A gripper's finger is driven by a hardened steel cone that slides past its tail. Design the piece that touches the cone, so that nothing scrapes.

It sits on a fixed 3 mm steel pin across a fork with an 8.4 mm gap. The fork's cheeks reach 3.3 mm from the pin's centre towards the cone and must not touch it. The cone is up to 14.9 mm in diameter, has a 26 degree half angle and moves 12 mm per grip. It presses on the piece with up to 260 N.

There is no regular lubrication, and plastic dust gets in. The yearly quantity is 1,600.

A roller that turns on the pin saves the cone from scraping. It must stand proud of the fork's cheeks. At 7 mm diameter its surface lies 3.5 mm from the pin's centre, 0.2 mm beyond them. The bore's play takes 0.1 mm of that, but the cone also curves away at the cheeks, so only the roller meets it.

It is 8 mm long, which leaves 0.4 mm side play in the fork. The 3.2 mm bore turns freely on the 3 mm pin and tolerates some dust. The pin pressure is 260 N / (3 × 8) = 11 MPa, acceptable for short, slow turns without regular oil.

The outside is a harder case. A straight cylinder against a round cone touches almost at a point, and soft steel would soon get a groove. I therefore turn it from C45, which hardens well, drill it, part it off and harden it. The wall is 1.9 mm. A plain cylinder is enough: the cone curves away to both sides, so the load stays in the middle and off the edges.

CAD program (CadQuery, mm):

```python
"""Roller."""

import cadquery as cq

ROLLER_D = 7
ROLLER_W = 8
ROLLER_BORE = 3.2

result = (
    cq.Workplane("XY")
    .circle(ROLLER_D / 2)
    .circle(ROLLER_BORE / 2)
    .extrude(ROLLER_W / 2, both=True)
)
```
